Beside a robot's pedestal lies a narrow bay with an air receiver. This is the bay's outer side wall, and it must give access for service.

From the pedestal's front face (u = 0, forward) and the cabinet floor (v = 0, up), in mm:
- The pedestal's side is flush with this wall's outer face. Wall and pedestal are welded along u = 0.
- A front hood closes the bay: its inner face is at u = 228, and its roof's underside at v = 1,022.
- The receiver, 125 in diameter on a bracket 624 long, goes in and out through this wall upright, centred at u = 115, v = 480.
- A fitter reaches through a 120 hand hole in the pedestal's front face, centred at v = 780.
- A removable cover of 2 mm steel closes the access on a flat gasket of solid NBR, 1 mm thick and squeezed to 0.8; the bay must reach IP54.
- 150 stations a year, one each.

The access has to pass the receiver and also serve the hand hole, so one tall opening does both. It is 140 mm wide, 7.5 mm more than the receiver on each side, and 840 mm high, from v = 100 to 940. That takes the 624 mm bracket and reaches well above the hand hole.

The gasket needs an even squeeze. Sixteen screws stand 12 mm outside the opening: seven up each side, 144 mm apart, and one in the middle of the top and bottom edges. That is still too far apart for the brief's solid rubber: to press it in by 0.2 mm takes about 0.8 MPa, or 18 N per mm of a gasket 22 mm wide, and the cover, 188 mm wide, would bow about 3 mm between screws. Such a joint can't be counted on for IP54. So the gasket's designer is asked for soft closed-cell sponge rubber instead, 3 mm thick and squeezed to 2, with a steel spacer ring round each screw, 2 mm high and 9 mm in diameter, so that the screws can't crush it. That takes about 0.07 MPa, or 1.5 N per mm. The cover then bows only about 0.3 mm, and the gasket stays squeezed all round. With six screws up each side, 173 mm apart, it would bow up to 0.7 mm. With only the corner screws at top and bottom, 164 mm apart, it would bow about 1 mm there, as much as the squeeze. The cover's designer is asked for sixteen holes to match, and for M4 x 10 screws: cover, ring, sheet and nut are 8 mm deep together. The sheet is 2 mm DC01, too thin for M4 threads, so the holes are 5.4 mm for pressed-in nuts.

Along the pedestal a 28 mm flange turns inward. It lies flat on the pedestal's front face for welding and stiffens the long edge. The wall is 228 mm wide and 1,022 mm high, so it fits inside the hood. It is laser cut flat, then folded once.

CAD program (build123d, mm):

```python
"""Far cheek. The brief's u = 0 is x = 135 here, v is z, and the outer face lies at y = 192."""

from functools import cache
from build123d import *

class CLINCH:
    """Self-clinching nut M4."""
    hole, shank, body, high = 5.4, 0.9, 7.9, 2


class PLINTH:
    """The plate under the cabinet."""
    t, margin, way, way_d = 6, 28, (-240, 0), 40
    bolt, bolt_y, bolt_xs = 8, 207, (-1020, -600, -130, -10, 110, 340)


BASE_TOP = 170
CABINET_TOP, HALF_WIDTH, SHEET, RETURN = 1200, 192, 2, 28
HEIGHT = CABINET_TOP - BASE_TOP - PLINTH.t
PEDESTAL_FRONT = 135
FRONT = 365

class HATCH:
    """The opening in the far cheek, and the rows of screws up its sides."""
    x, z, hole, lap, rows = 250, 520, (140, 840), 24, 7


def inner_line(fold):
    """The inside of folded sheet, which lies to the left of its outside line."""
    points = [Vector(*p) for p in fold.line]
    lefts = [Vector(a.Y - b.Y, b.X - a.X).normalized() for a, b in zip(points, points[1:])]
    pairs = zip(points, lefts[:1] + lefts, lefts + lefts[-1:])
    return [tuple(p + (m + n) * fold.t / (1 + m.dot(n)))[:2] for p, m, n in pairs]


def folded(fold):
    """The section of folded sheet; every inside radius is one thickness."""
    inner = inner_line(fold)
    with BuildSketch(fold.plane) as sketch:
        with BuildLine():
            FilletPolyline(*fold.line, radius=2 * fold.t)
            Line(fold.line[-1], inner[-1])
            FilletPolyline(*inner[::-1], radius=fold.t)
            Line(inner[0], fold.line[0])
        make_face()
    return sketch.sketch


class CHEEK:
    """The fold: its plane, the sheet's thickness and the outside line."""
    plane, t = Plane.XY, SHEET
    line = [(FRONT - SHEET, HALF_WIDTH), (PEDESTAL_FRONT, HALF_WIDTH), (PEDESTAL_FRONT, HALF_WIDTH - RETURN)]


FAR_FACE = Plane((0, HALF_WIDTH, 0), x_dir=(-1, 0, 0), z_dir=(0, 1, 0))


def round_holes(d, points):
    with BuildSketch() as sketch:
        with Locations(*points):
            Circle(d / 2)
    return sketch.sketch


@cache
def make_near_cheek():
    with BuildPart() as cheek:
        extrude(folded(CHEEK), HEIGHT - SHEET, dir=(0, 0, 1))
        fillet(cheek.edges().filter_by(Axis.Y).group_by(Axis.X)[-1], SHEET)
    return cheek.part


def hatch_screws():
    """Up both sides, and in the middle of the top and bottom edges; spaced for a gasket of sponge rubber."""
    (wide, high), lap = HATCH.hole, HATCH.lap
    sides = [(u * (wide + lap) / 2, (row / (HATCH.rows - 1) - 0.5) * (high + lap)) for u in (-1, 1) for row in range(HATCH.rows)]
    return sides + [(0, v * (high + lap) / 2) for v in (-1, 1)]


def hatch_outline(grow):
    with BuildSketch() as sketch:
        RectangleRounded(HATCH.hole[0] + 2 * grow, HATCH.hole[1] + 2 * grow, 10)
    return sketch.sketch


@cache
def make_far_cheek():
    """Its hatch opens the air bay and the pedestal's hand hole."""
    with BuildPart() as cheek:
        add(make_near_cheek())
        extrude(FAR_FACE * (Pos(-HATCH.x, HATCH.z) * (hatch_outline(0) + round_holes(CLINCH.hole, hatch_screws()))), SHEET, dir=(0, -1, 0), mode=Mode.SUBTRACT)
    return cheek.part


result = make_far_cheek()
```
